- Joins one tubular handle of a hand bolt cutter to its linkage and carries the closing stop. 30,000 a year.
- Datum: pin joining the two handle heads, x towards the jaws, y towards this handle, tool shut.
- Head-to-head pin: 7.95 mm, for a 13 mm stack shared equally with the other head, whose eye has a 10 mm radius. Side play 0.1 mm.
- Lever: fork slot 10 mm wide, pin 7.95 mm at (-55, 12.5).
- Tube: 19 mm outside, bore 15.5 mm for 35 mm, countersunk 90° to 17 mm at the mouth. Its mouth is at (-76.5, 28), and it runs back and 11° outward. It must neither slide nor turn.
- Closing stop: M5 × 16 set screw whose tip meets the other head at (-46.5, -4.5), with an M5 × 5 lock screw behind it. Both are set from outside with a 2.5 mm key.
- Opening stop: heads meet when the handles have swung 131° apart from shut.
- Load: 900 N across the tube, 98 mm from its mouth. Weather and knocks.

The spigot's root governs: 900 N × 98 mm on a spigot of 15.56 mm gives 88,200/370 ≈ 240 MPa before notch effect. C45, forged and then quenched and tempered to about 28 HRC, carries that, with a 1 mm radius at the root.

The spigot is 32 mm long and 0.06 mm over the tube's bore, for a press fit. A notch crosses each side, and one of the two takes a dent punched in the tube's wall, so the tube can neither turn nor slide.

The plate is 9 mm thick, which leaves 0.5 mm a side in the fork for paint. At the head pin it is milled to half the 13 mm stack, over a radius of 11 mm that clears the other eye by 1 mm. A nose ahead of the pin meets its partner at full opening.

The stop's hole is tapped M5. From 22 mm out it widens to 5.5 mm, so that screws and key pass in from the outer edge.

CAD program (FreeCAD, mm):

```python
"""Stop handle head."""

import FreeCAD as App
import Part
from FreeCAD import Vector
from math import acos, atan2, cos, hypot, radians, sin, tan

D = (-143, 12.5)
E = (-88, 0)
LINK_HOLE = 8
SIDE_PLAY = 0.1  # between the two handle heads in their lap
DRAFT, STEP_DRAFT, EDGE_R = 5, 25, 1
HEAD_T, HEAD_WEB_T, BOSS_T = 9, 6, 13
HEAD_D = (D[0] - E[0], D[1])
EYE_R, LAP_R, NOSE, PAD_Y = 10, 11, (3.5, 12.5, 2), 4.5
HANDLE_HEAD = [(0, 0, EYE_R), (6, 10, -1.5), NOSE, (-26.5, -5.5, 35), (-75.5, 35.5, 2), (-79, 21, 2), (-77, 0.5, -17),
               (*HEAD_D, 7.5), (-46, PAD_Y + 3, 3), (-38, 0, -6), (-13.5, 1.5, -3.5)]
HEAD_PANEL = [(-19, 18, 4), (-7, -7, -20), (10, 11, 3), (10, 38, 3), (-36, 38, 3)]
HANDLE_ANGLE, SEAM = 11, (-76.5, 28)
HANDLE = App.Placement(
    Vector(*SEAM, 0),
    App.Rotation(Vector(0, 0, 1), 180 - HANDLE_ANGLE),
)  # x runs from the seam down the tube
CONE = [(-20, 3), (-10, 7.5), (0, 9.5)]
SEAM_CHAMFER = 0.4
SPIGOT_D, SPIGOT_L, SPIGOT_FIT, SPIGOT_LEAD, ROOT_R = 15.5, 32, 0.06, 1, 1
STOP_X, STOP_D = -46.5, 5
KEY_HOLE = 5.5
KEY_HOLE_Y = 22
TUBE_D, DENT_X, DENT_DEPTH = 19, 20.5, 1.2
NOTCH_R = 4  # the dent fills one of two notches forged across the spigot, so that the tube can neither turn nor slide
DENT_R = NOTCH_R - (TUBE_D - SPIGOT_D) / 2
DENT_Y = TUBE_D / 2 + DENT_R - DENT_DEPTH


def unified(shape):
    """The shape with its split faces merged, cones included."""
    unifier = Part.ShapeUpgrade.UnifySameDomain(shape)
    unifier.build()
    return unifier.shape()


def mirrored(shape):
    """The shape on the other side of the parting plane."""
    return shape.mirror(Vector(0, 0, 0), Vector(0, 0, 1))


def polyline(points):
    """The edges through (x, y) points."""
    return Part.makePolygon([Vector(x, y, 0) for x, y in points]).Edges


def turned(edges):
    """The closed profile revolved about the handle's axis."""
    solid = Part.Face(Part.Wire(edges)).revolve(Vector(0, 0, 0), Vector(1, 0, 0), 360)
    solid.Placement = HANDLE
    return solid


def tangents(circles, offset=0):
    """The straight runs (start, end) of the belt from each circle to the next."""
    runs = []
    for (x0, y0, r0), (x1, y1, r1) in zip(circles, circles[1:] + circles[:1]):
        out = atan2(y1 - y0, x1 - x0) - acos((r0 - r1) / hypot(x1 - x0, y1 - y0))
        runs.append((
            (x0 + (r0 + offset) * cos(out), y0 + (r0 + offset) * sin(out)),
            (x1 + (r1 + offset) * cos(out), y1 + (r1 + offset) * sin(out)),
        ))
    return runs


def belt(circles, offset=0, z=0):
    """The closed outline of the belt, at height z."""
    runs = tangents(circles, offset)
    edges = []
    for (start, end), (onward, _), (x, y, r) in zip(runs, runs[1:] + runs[:1], circles[1:] + circles[:1]):
        dx, dy = onward[0] - end[0], onward[1] - end[1]
        reach = (r + offset) / hypot(dx, dy)
        middle = Vector(x + reach * dy, y - reach * dx, z)
        edges.append(Part.LineSegment(Vector(*start, z), Vector(*end, z)).toShape())
        edges.append(Part.Arc(Vector(*end, z), middle, Vector(*onward, z)).toShape())
    return Part.Wire(edges)


def rounded(solid):
    """The solid with its top edges rounded."""
    top = max(solid.Faces, key=lambda face: face.CenterOfMass.z)
    return solid.makeFillet(EDGE_R, top.Edges)


def drafted(outline, thickness):
    """What one die forms of a plate."""
    height = thickness / 2
    top = belt(outline, -height * tan(radians(DRAFT)), height)
    return rounded(Part.makeLoft([belt(outline), top], True, True))


def forged_plate(outline, thickness, web, panels):
    """A plate with draft, sunk to the web's thickness in its panels."""
    floor = web / 2 - EDGE_R - 0.2
    plate = drafted(outline, thickness)
    for panel in panels:
        foot = belt(panel, -(thickness / 2 - floor) * tan(radians(STEP_DRAFT)), floor)
        top = belt(panel, 0.2 * tan(radians(STEP_DRAFT)), thickness / 2 + 0.2)
        plate = plate.cut(Part.makeLoft([foot, top], True, True))
    plate = unified(plate.fuse(drafted(outline, web)))
    return unified(plate.fuse(mirrored(plate)))


def head_forging():
    """The handle head up to its seam, and a little stock beyond."""
    boss = mirrored(rounded(Part.makeCone(EYE_R, EYE_R - BOSS_T / 2 * tan(radians(DRAFT)), BOSS_T / 2)))
    cone = turned(
        [Part.Arc(*[Vector(x, r, 0) for x, r in CONE]).toShape()]
        + polyline([CONE[2], (1, CONE[-1][1]), (6, 0), (CONE[0][0], 0), CONE[0]])
    )
    plate = forged_plate(HANDLE_HEAD, HEAD_T, HEAD_WEB_T, [HEAD_PANEL])
    return unified(unified(plate.fuse(boss)).fuse(cone))


def spigot_profile():
    """(x, r) from the tip over the root's corner and the shoulder to the seam's chamfer."""
    r, rim = (SPIGOT_D + SPIGOT_FIT) / 2, TUBE_D / 2 - SEAM_CHAMFER
    return [(SPIGOT_L, r - SPIGOT_LEAD), (SPIGOT_L - 2 * SPIGOT_LEAD, r), (0, r), (0, rim), (-3, rim + 3)]


def notch(side):
    """The hollow across one side of the spigot, with the dies' draft."""
    height = TUBE_D / 2
    half = Part.makeCone(NOTCH_R, NOTCH_R + height * tan(radians(DRAFT)), height, Vector(DENT_X, side * DENT_Y, 0))
    hollow = half.fuse(mirrored(half))
    hollow.Placement = HANDLE
    return hollow


def make_handle_head():
    profile = spigot_profile()
    around = turned(polyline([*profile, (SPIGOT_L, profile[-1][1]), profile[0]]))
    root_x, root_y = profile[2]
    root_start, root_end = (root_x + ROOT_R, root_y), (root_x, root_y + ROOT_R)
    root_middle = (root_x + ROOT_R * (1 - cos(radians(45))), root_y + ROOT_R * (1 - sin(radians(45))))
    spigot = turned(
        polyline([(-1, 0), (SPIGOT_L, 0), profile[0], profile[1], root_start])
        + [Part.Arc(Vector(*root_start, 0), Vector(*root_middle, 0), Vector(*root_end, 0)).toShape()]
        + polyline([root_end, profile[3], (-1, profile[3][1]), (-1, 0)])
    )
    head = unified(head_forging().cut(around).fuse(spigot))
    for side in (1, -1):
        head = head.cut(notch(side))
    lap = Part.makeCylinder(LAP_R, HEAD_T, Vector(0, 0, -SIDE_PLAY / 2))
    head = head.cut(lap)
    for x, y in [(0, 0), HEAD_D]:
        head = head.cut(Part.makeCylinder(LINK_HOLE / 2, 2 * BOSS_T, Vector(x, y, -BOSS_T)))
    return head


top = Vector(STOP_X, 2 * KEY_HOLE_Y, 0)
stop_hole = Part.makeCylinder(STOP_D / 2, 3 * KEY_HOLE_Y, top, Vector(0, -1, 0))
key_hole = Part.makeCylinder(KEY_HOLE / 2, KEY_HOLE_Y, top, Vector(0, -1, 0))
result = unified(make_handle_head().cut(stop_hole.fuse(key_hole)))
Part.show(result)
```
